Each of a toy quadcopter's four rotors needs an arm that holds its drive and ties it to the body; that makes 400,000 a year. Let the rotor axis be z, with the body toward −x. Two flanged bushes, 3.5 mm across and 2.4 mm long, seat their flanges at z = −2.3 and 12.2. The motor, 8 mm across and 16.5 mm long, stands at x = −10.2 from z = −3.3, shaft down; its two 0.7 mm leads must reach the body unseen, and it needs air. A gear cover closes the underside at z = 0, held by one 1.4 mm tapping screw at x = −19.2, driven from below. A guard pushes in from +x between z = 0 and 3 on two tongues, 3.0 to 7.1 mm either side of the middle; their barbs start at x = −3.2, and a key fin on the +y one reaches in to y = 1.7. The body grips the root between z = −2.5 and 5, on a 3.8 mm post at x = −65 and a peg at −71.5, and its wall stands at x = −60. Blades pass at z = 20.8. The rotor end must take 25 N up or down.

At the body's wall 25 N makes 25 × 60 = 1,500 N·mm. I use an inverted channel 10 mm wide and 7.5 mm deep, with 1 mm sides, a 1.15 mm roof and two 1.1 mm inner walls along a slot. Its section modulus there is about 46 mm³, so it sees 33 MPa. ABS yields near 40 MPa, which is a thin margin.

Injection moulding puts the pod, motor tower and arm in one piece. The bush bores are 3.45 mm for a press fit. The core forms the lower one and the cavity the upper, so the mould's halves must line up well. Three crush ribs grip the motor at 7.95 mm, since a full bore that tight would be hard to push home. Slits in the tower and eight vents in the dome let air through.

The leads drop down a duct beside the motor and run in the channel, pinched by small ribs. Two cross ribs have windows for the guard's tongues, and one slide from +x forms them all. The root's eyes are 3.86 mm.

The part in FreeCAD (millimetres):

```python
"""Arm."""

import math
import FreeCAD as App
import Part
from FreeCAD import Vector

WALL = 1.0
DRAFT = 1.0
SHUT_OFF = 3.2  # lean of the edges of notches and slits, along which the mould's halves shut on each other
PLAY = 0.1
PILOT_D = 1.1
BOSS_D = 3.2
MODULE, PINION_TEETH, GEAR_TEETH = 0.3, 11, 57
MOTOR_X = -MODULE * (PINION_TEETH + GEAR_TEETH) / 2
MOTOR_D = 8
MOTOR_L = 16.5
MOTOR_Z = -3.3
MOTOR_TOP = MOTOR_Z + MOTOR_L
MOTOR_RIBS = (0, 122, 238)  # crush ribs of the seat
BUSH_D = 3.5
BUSH_L = 2.4
GRIP = 0.05
SLIP = 0.06  # clearance of the fits that locate
ARM_W, ARM_TOP, ARM_UNDER, ARM_L, ARM_EDGE_R, ARM_ROOF_T = 10, 5, 2.5, 68.2, 1.3, 1.15
SLOT_W, SLOT_L, SLOT_X, SLOT_WALL = 3.4, 29, -37.5, 1.1
ROOT_X = -65
POST_D = 3.8
PEG_X = -71.5
EYE_R, CEILING_Z = POST_D / 2 + WALL + 0.05, ARM_TOP - ARM_ROOF_T
COVER_SCREW_X = -19.2
COVER_NECK_X = -15.9
PINCH_R = 0.6
PINCH_XS = (-28, -46, -58)
POD_R = 12
DOME_Z = 1.8
CROWN_R, CROWN_Z, WELL_R, WELL_Z = 5.3, 13.3, 3.7, 12.2
TOWER_R, TOWER_H, TOWER_CEILING, TOWER_DRAFT = 5.5, 15.4, 14.3, 1.3
DUCT_W, DUCT_REACH = 1.5, 5.0  # way for the motor leads
SLIT_W, SLIT_Z, SLIT_ANGLES = 1.0, 7.5, (100, 145, 215, 260)
VENT_AT, VENT_L, VENT_W, VENT_PITCH, VENTS = 8.85, 3.1, 1.8, 36, 8
TUBE_D, TUBE_Z = 5.5, -2.3
GUARD_LEG_W = 3.9
GUARD_H = 3.0
GUARD_ROOT = (12, 8.3)
GUARD_SPREAD = 24.5
WINDOWS = [(6.4, 2.8, 7.3), (-2.6, 4.5, 7.2)]  # x of the rib, y from, y to
KEY = [(11.6, 3.0), (3.6, 3.0), (3.6, 1.7), (11.6, 1.7)]  # a fin on one tongue; upside down it meets the outer rib before the barbs catch
WINDOW_H, SILL_H, RIB_T = GUARD_H + 0.2, 2.0, 1.0
ORIGIN, UP = Vector(0, 0, 0), Vector(0, 0, 1)


def slope(degrees):
    return math.tan(math.radians(degrees))


def polar(r, degrees):
    return r * math.cos(math.radians(degrees)), r * math.sin(math.radians(degrees))


def turned(points, angle=360):
    """A polygon of (radius, z) points, revolved about z."""
    outline = [Vector(r, 0, z) for r, z in points]
    return Part.Face(Part.makePolygon(outline + outline[:1])).revolve(ORIGIN, UP, angle)


def tapered_box(x, length, width, z, height, taper):
    """A box centred on (x, 0), up or down from z, that narrows by the taper on its way."""
    wires = []
    for h in (0, height):
        inset = abs(h) * slope(taper)
        a, b = length / 2 - inset, width / 2 - inset
        corners = [Vector(x + i * a, j * b, z + h) for i, j in ((-1, -1), (1, -1), (1, 1), (-1, 1), (-1, -1))]
        wires.append(Part.makePolygon(corners))
    return Part.makeLoft(wires, True, True)


def rounded_rectangle(x, length, width, r, z):
    a, b = length / 2 - r, width / 2 - r
    arcs = []
    for i, j, start in ((1, 1, 0), (-1, 1, 90), (-1, -1, 180), (1, -1, 270)):
        centre = Vector(x + i * a, j * b, z)
        arcs.append([centre + Vector(*polar(r, start + turn)) for turn in (0, 45, 90)])
    edges = []
    for arc, following in zip(arcs, arcs[1:] + arcs[:1]):
        edges += [Part.Arc(*arc).toShape(), Part.makeLine(arc[2], following[0])]
    return Part.Wire(edges)


def slot_outline(x1, x2, r, z):
    """A slot between the centres x1 < x2 of its round ends."""
    a, b = Vector(x1, r, z), Vector(x1, -r, z)
    c, d = Vector(x2, -r, z), Vector(x2, r, z)
    return Part.Wire([
        Part.Arc(a, Vector(x1 - r, 0, z), b).toShape(),
        Part.makeLine(b, c),
        Part.Arc(c, Vector(x2 + r, 0, z), d).toShape(),
        Part.makeLine(d, a),
    ])


def arm_form(inset=0.0):
    """The length of the arm, with draft and round upper edges; it is open underneath."""
    half, top = ARM_W / 2 - inset, ARM_TOP - inset * ARM_ROOF_T / WALL
    lean = (top + ARM_UNDER) * slope(DRAFT)
    section = [(-half, -ARM_UNDER), (half, -ARM_UNDER), (half - lean, top), (lean - half, top), (-half, -ARM_UNDER)]
    form = Part.Face(Part.makePolygon([Vector(0, y, z) for y, z in section])).extrude(Vector(-ARM_L, 0, 0))
    edges = [e for e in form.Edges if e.Length > ARM_L - 0.01 and e.CenterOfMass.z > top - 0.01]
    return form.makeFillet(ARM_EDGE_R - inset, edges)


def arm_slot(grow=0.0, ends=(SLOT_X - SLOT_L / 2, SLOT_X + SLOT_L / 2)):
    """The long slot, or the wall round it, widening upward."""
    wires = []
    for z in (-ARM_UNDER, ARM_TOP - grow / 2):
        r = SLOT_W / 2 + grow + z * slope(0.6)
        wires.append(slot_outline(ends[0] + SLOT_W / 2, ends[1] - SLOT_W / 2, r, z))
    return Part.makeLoft(wires, True, True)


def cover_room():
    """The gear cover's place under the pod, up to the ends of the arm's side walls."""
    size = 5 * POD_R
    return tapered_box(COVER_NECK_X - PLAY + size / 2, size, size, 0, -ARM_UNDER, -SHUT_OFF)


def past_arm():
    """All that lies beyond the leaning ends of the arm's side walls, inside the body."""
    return tapered_box(-ARM_L - ARM_W, 2 * ARM_W, 2 * ARM_W, -ARM_UNDER, ARM_UNDER + ARM_TOP, -SHUT_OFF)


def dome(inset=0.0):
    """The pod's skirt and dome, up to the crown."""
    r = POD_R - inset - DOME_Z * slope(DRAFT)
    top = WELL_Z - inset if inset else DOME_Z + math.sqrt(r * r - CROWN_R**2)
    end = math.degrees(math.asin((top - DOME_Z) / r))

    def on_arc(a):
        x, z = polar(r, a)
        return Vector(x, 0, DOME_Z + z)

    lines = Part.makePolygon([on_arc(end), Vector(0, 0, top), ORIGIN, Vector(POD_R - inset, 0, 0), on_arc(0)])
    arc = Part.Arc(on_arc(0), on_arc(end / 2), on_arc(end)).toShape()
    return Part.Face(Part.Wire(lines.Edges + [arc])).revolve(ORIGIN, UP, 360)


def tower_plan(inset, z):
    """The motor tower, with the rib that holds the leads on its inboard side.

    The inner corners between the two are rounded by the inset.
    """
    half = DUCT_W / 2 + 1.5
    meet = 180 - math.degrees(math.asin(half / TOWER_R))
    centre = Vector(MOTOR_X, 0, z)
    inner = centre + Vector(*polar(TOWER_R, meet))
    outer = centre + Vector(-DUCT_REACH - 0.1, half - 1.3, 0)
    p = [
        centre + Vector(*polar(TOWER_R - inset, meet)),
        inner + Vector(*polar(inset, (meet - 270) / 2)),
        inner + Vector(0, -inset, 0),
    ]
    p += [outer + Vector(*polar(1.3 - inset, a)) for a in (90, 135, 180)]
    q = [Vector(v.x, -v.y, v.z) for v in p]
    return Part.Wire([
        Part.Arc(q[0], centre + Vector(TOWER_R - inset, 0, 0), p[0]).toShape(),
        Part.Arc(p[0], p[1], p[2]).toShape(),
        Part.makeLine(p[2], p[3]),
        Part.Arc(p[3], p[4], p[5]).toShape(),
        Part.makeLine(p[5], q[5]),
        Part.Arc(q[5], q[4], q[3]).toShape(),
        Part.makeLine(q[3], q[2]),
        Part.Arc(q[2], q[1], q[0]).toShape(),
    ])


def dome_vents():
    """The leaf-shaped vents round the dome."""
    wires = []
    for z, grow in ((GUARD_H + 0.5, -0.1), (CROWN_Z, 0.1)):
        a, s = VENT_L / 2 + grow, VENT_W / 2 + grow
        near, far = Vector(VENT_AT - a, 0, z), Vector(VENT_AT + a, 0, z)
        wires.append(Part.Wire([
            Part.Arc(near, Vector(VENT_AT, -s, z), far).toShape(),
            Part.Arc(far, Vector(VENT_AT, s, z), near).toShape(),
        ]))
    vent = Part.makeLoft(wires, True, True)
    return Part.makeCompound([vent.rotated(ORIGIN, UP, (i - (VENTS - 1) / 2) * VENT_PITCH) for i in range(VENTS)])


def tower_slits():
    slits = []
    for angle in SLIT_ANGLES:
        sill = SLIT_Z + (1.5 if abs(angle - 180) > 45 else 0)
        slit = tapered_box(4.7, 1.6, SLIT_W, sill, TOWER_H - sill + 0.5, -SHUT_OFF)
        slits.append(slit.rotated(ORIGIN, UP, angle).translated(Vector(MOTOR_X, 0, 0)))
    return slits


def guard_wedge(grow, z):
    """The wedge between the middle lines of the guard's legs, widened by grow."""
    along, out = Vector(*polar(1, GUARD_SPREAD)), Vector(*polar(1, GUARD_SPREAD + 90))
    near, far = (Vector(*GUARD_ROOT) + out * grow + along * s for s in (-10, 90))
    points = [(near.x, -near.y), (far.x, -far.y), (far.x, far.y), (near.x, near.y), (near.x, -near.y)]
    return Part.makePolygon([Vector(x, y, z) for x, y in points])


def guard_notch():
    lean = WINDOW_H * slope(SHUT_OFF)
    wedge = Part.makeLoft([
        guard_wedge(GUARD_LEG_W / 2 + PLAY + lean, 0),
        guard_wedge(GUARD_LEG_W / 2 + PLAY, WINDOW_H),
    ], True, True)
    return wedge.common(Part.makeCone(POD_R + 1 + lean, POD_R + 1, WINDOW_H))


def guard_windows():
    """The windows in the pod's ribs, each run on to the outside; one is wider, for the key."""
    windows = []
    for x, near, far in WINDOWS:
        for y in (near, -far):
            windows.append(Part.makeBox(3 * POD_R, far - near, WINDOW_H, Vector(x - RIB_T, y, 0)))
    windows.append(Part.makeBox(3 * POD_R, 2, WINDOW_H, Vector(WINDOWS[0][0] - RIB_T, KEY[-1][1] - 2 * PLAY, 0)))
    return windows


def guard_ribs():
    # Two windowed ribs across the pod take the guard's tongues
    room = dome(WALL / 2).cut(dome_vents()).cut(guard_notch())
    room = room.fuse(dome(WALL))
    room = room.fuse(Part.makeCylinder(POD_R - WALL - 0.25, SILL_H, Vector(0, 0, -SILL_H)))
    ribs = []
    for x, _, far in WINDOWS:
        rib = tapered_box(x, RIB_T, 2 * (far + 1.5), -SILL_H, WELL_Z + SILL_H, -0.6).common(room)
        for window in guard_windows():
            rib = rib.cut(window)
        ribs.append(rib)
    return ribs


def upper_bush_seat():
    """The well in the crown, and under it the seat of the upper bush."""
    r, floor = (BUSH_D - GRIP) / 2, WELL_Z - BUSH_L - 0.3
    return turned([(0, floor), (r, floor), (r, WELL_Z - 0.3), (r + 0.2, WELL_Z), (WELL_R, WELL_Z), (WELL_R + 0.1, CROWN_Z), (0, CROWN_Z)])


def make_arm():
    seat_r = (MOTOR_D - GRIP) / 2
    arm = dome().fuse(arm_form())
    arm = arm.cut(cover_room()).cut(past_arm())
    # The inner corners of the tower start all but sharp
    tower = Part.makeLoft([tower_plan(0.005, 0), tower_plan(TOWER_H * slope(TOWER_DRAFT), TOWER_H)], True, True)
    tower = tower.makeFillet(0.8, [e for e in tower.Edges if e.CenterOfMass.z > TOWER_H - 0.01])
    arm = arm.fuse(tower)
    for room in (dome(WALL), arm_form(WALL), guard_notch(), dome_vents()):
        arm = arm.cut(room)
    arm = arm.fuse(turned([(0, WELL_Z - 0.5), (CROWN_R, WELL_Z - 0.5), (CROWN_R, CROWN_Z - 0.4), (CROWN_R - 0.4, CROWN_Z), (0, CROWN_Z)]))
    # Motor sleeve and bearing tube, tied by a web
    arm = arm.fuse(Part.makeCone(seat_r + 1.12, seat_r + 1.24, WELL_Z - WALL / 2, Vector(MOTOR_X, 0, 0)))
    arm = arm.fuse(Part.makeCone(TUBE_D / 2, TUBE_D / 2 + 0.15, WELL_Z - TUBE_Z - 0.5, Vector(0, 0, TUBE_Z)))
    arm = arm.fuse(tapered_box(MOTOR_X / 2 + 0.7, -MOTOR_X / 2, 1.3, WELL_Z - 0.7, -(WELL_Z - 0.7), 0.6))
    for rib in guard_ribs():
        arm = arm.fuse(rib)
    # The slot's walls run on as ribs to the boss for the body's post
    arm = arm.fuse(arm_slot(SLOT_WALL, (ROOT_X - SLOT_W / 2, SLOT_X + SLOT_L / 2)))
    near, far = SLOT_X - SLOT_L / 2 - SLOT_WALL, ROOT_X + POST_D / 2 + WALL + 0.2
    wires = []
    for h in (0, ARM_UNDER + CEILING_Z):
        inset = h * slope(0.6)
        wires.append(rounded_rectangle((near + far) / 2, near - far - 2 * inset, SLOT_W - 0.1 - 2 * inset, 1 - inset, h - ARM_UNDER))
    arm = arm.cut(Part.makeLoft(wires, True, True))
    # Root: an eye for the posts and the screw, and a blind one for the peg
    height = ARM_UNDER + ARM_TOP - WALL
    for x in (ROOT_X, PEG_X):
        arm = arm.fuse(Part.makeCone(EYE_R, EYE_R + height * slope(0.6), height, Vector(x, 0, -ARM_UNDER)))
    arm = arm.fuse(tapered_box((ROOT_X + PEG_X) / 2, ROOT_X - PEG_X, SLOT_W, -ARM_UNDER, height, -0.6))
    arm = arm.fuse(Part.Face(slot_outline(PEG_X, ROOT_X, EYE_R + 0.15, ARM_TOP - WALL)).extrude(Vector(0, 0, WALL)))
    eye_r = (POST_D + SLIP) / 2
    for x, top, draft in ((ROOT_X, ARM_TOP, 0.07), (PEG_X, CEILING_Z, -0.06)):
        base = Vector(x, 0, -ARM_UNDER)
        arm = arm.cut(Part.makeCone(eye_r, eye_r + draft, ARM_UNDER + top, base))
        arm = arm.cut(Part.makeCone(eye_r + 0.2, eye_r - 0.1, 0.5, base))
    arm = arm.cut(arm_slot())
    height = ARM_TOP + 1 - WALL / 2
    for x in PINCH_XS:
        for side in (1, -1):
            base = Vector(x, side * (SLOT_W / 2 + WALL), -1)
            arm = arm.fuse(Part.makeCone(PINCH_R, PINCH_R + height * slope(0.6), height, base))
    arm = arm.fuse(Part.makeCone(BOSS_D / 2, BOSS_D / 2 + 0.1, ARM_TOP - WALL / 2, Vector(COVER_SCREW_X, 0, 0)))
    # Motor seat: three crush ribs hold the can upright along its length, and a pad under the ceiling keeps room for the leads
    arm = arm.cut(Part.makeCone(seat_r + 0.21, seat_r + 0.07, TOWER_CEILING, Vector(MOTOR_X, 0, 0)))
    rib = turned([(seat_r + 0.3, 0), (seat_r + 0.3, TOWER_CEILING), (seat_r, TOWER_CEILING), (seat_r, 0.8)], 8)
    for angle in MOTOR_RIBS:
        arm = arm.fuse(rib.rotated(ORIGIN, UP, angle - 4).translated(Vector(MOTOR_X, 0, 0)))
    arm = arm.fuse(Part.makeBox(1.2, 4, TOWER_CEILING - MOTOR_TOP, Vector(MOTOR_X + 1.2, -2, MOTOR_TOP)))
    arm = arm.cut(tapered_box(MOTOR_X - DUCT_REACH / 2, DUCT_REACH + 0.3, DUCT_W + 0.3, 0, TOWER_CEILING, 0.7))
    arm = arm.cut(tapered_box(MOTOR_X - DUCT_REACH, 3, 3.6, 0, CEILING_Z, DRAFT))
    # Seats of the bushes
    bore_r, shoulder = (BUSH_D - GRIP) / 2, TUBE_Z + BUSH_L + 0.3
    arm = arm.cut(turned([(0, TUBE_Z), (bore_r + 0.2, TUBE_Z), (bore_r, TUBE_Z + 0.3), (bore_r, shoulder), (bore_r - 0.1, shoulder), (bore_r - 0.25, WELL_Z), (0, WELL_Z)]))
    arm = arm.cut(upper_bush_seat())
    for slit in tower_slits():
        arm = arm.cut(slit)
    arm = arm.cut(Part.makeCone(PILOT_D / 2 + 0.02, PILOT_D / 2 - 0.03, ARM_TOP - 0.8, Vector(COVER_SCREW_X, 0, 0)))
    return arm.removeSplitter()


result = make_arm()
Part.show(result)
```
